By this knob the user of a kerosene lantern opens and shuts the fuel with half a turn, at times in gloves, and sees from its position whether it is shut. It sits on a level brass spindle, 4 mm in diameter, with two flats 3 mm apart over 6 mm. Measured outward from the start of the flats, an M3 thread follows from 6 to 10 mm and takes a 7 mm spring washer and a nut, 5.5 mm across flats. A gland nut ends 2 mm behind the flats. The edge of the collar's flange lies 26.6 mm above the spindle's axis and 5 mm behind the start of the flats. The mechanism needs up to 20 Nmm, plus the friction of its packing. The spindle brings heat from the burner. 20,000 a year.

Heat along the spindle rules out a soft plastic and makes bare metal unpleasant to hold. Phenolic neither softens nor conducts much, and compression moulding gives grip, pointer and flatted hole in one shot.

The diameter is 35.5 mm. The 20 Nmm then need little more than 1 N at the rim, which leaves plenty for packing friction, and the wheel's top stays almost 9 mm below the flange's edge, so fingers can reach round it. Sixteen shallow scallops give gloves a hold.

The hub is 6.5 mm long, 0.5 mm longer than the flats so that the nut clamps it, with a 4.2 mm hole, 3.2 mm across its flats. A recess in front sinks washer and nut level with the face.

The back is cored out between hub and rim. That leaves a 3.5 mm web and a rim a little over 3 mm thick, or 2.5 mm at the scallops, near enough alike to cure evenly. A raised pointer, 0.5 mm high, stands up when the fuel is shut. The two flats also let the wheel on upside down, and the pointer would then stand up with the fuel open. So the wheel must be put on with the fuel shut and the pointer up.

CAD program (FreeCAD, mm):

```python
"""Wheel. Z runs outward along the spindle from the start of its flats; +X is up when the fuel is shut."""

import FreeCAD as App
import Part
from FreeCAD import Vector

SPINDLE_D = 4
WHEEL_D = 35.5
WHEEL_RIM = (4, 8.5)
WHEEL_FACE = 9.5
HUB_L = 6.5
SCALLOPS = 16
FLATS = 3

ORIGIN = Vector(0, 0, 0)
AXIS = Vector(0, 0, 1)


def turn(*steps):
    """A solid of revolution through (diameter, height) points."""
    points = [(0, steps[0][1]), *((d / 2, z) for d, z in steps), (0, steps[-1][1])]
    outline = [Vector(x, 0, z) for x, z in points]
    return Part.Face(Part.makePolygon(outline + outline[:1])).revolve(ORIGIN, AXIS, 360)


back, front = WHEEL_RIM
wheel = turn((WHEEL_D, back), (WHEEL_D - 0.4, front), (31, front), (30, WHEEL_FACE), (27.5, WHEEL_FACE), (26.5, WHEEL_FACE - 0.5), (14, WHEEL_FACE - 0.5), (13, WHEEL_FACE))
wheel = wheel.rotated(ORIGIN, AXIS, 180 / SCALLOPS)  # the rim's seam goes with a scallop
wheel = wheel.cut(turn((29, back), (28, back + 1.5)))  # cored from behind
wheel = wheel.fuse(turn((10, 0), (11, back - 0.5), (15, back + 1.5)))
wheel = wheel.cut(turn((10.5, HUB_L), (11, WHEEL_FACE)))

scallop = Part.makeCone(5.2, 5.4, front - back, Vector(WHEEL_D / 2 + 4.5, 0, back))
scallops = [scallop.rotated(ORIGIN, AXIS, (i + 0.5) * 360 / SCALLOPS) for i in range(SCALLOPS)]
wheel = wheel.cut(scallops)

z = WHEEL_FACE - 0.5
pointer = Part.Face(  # pointer: up is shut
    Part.makePolygon([Vector(8.5, -1.5, z), Vector(12.5, 0, z), Vector(8.5, 1.5, z), Vector(8.5, -1.5, z)])
).extrude(Vector(0, 0, 0.5))
wheel = wheel.fuse(pointer)

bore = Part.makeCylinder(SPINDLE_D / 2 + 0.1, HUB_L).rotated(ORIGIN, AXIS, 90)  # seam cut off by a flat
bore = bore.common(
    Part.makeBox(4 * SPINDLE_D, FLATS + 0.2, HUB_L, Vector(-2 * SPINDLE_D, -(FLATS + 0.2) / 2, 0))
)
result = wheel.cut(bore).removeSplitter()
Part.show(result)
```
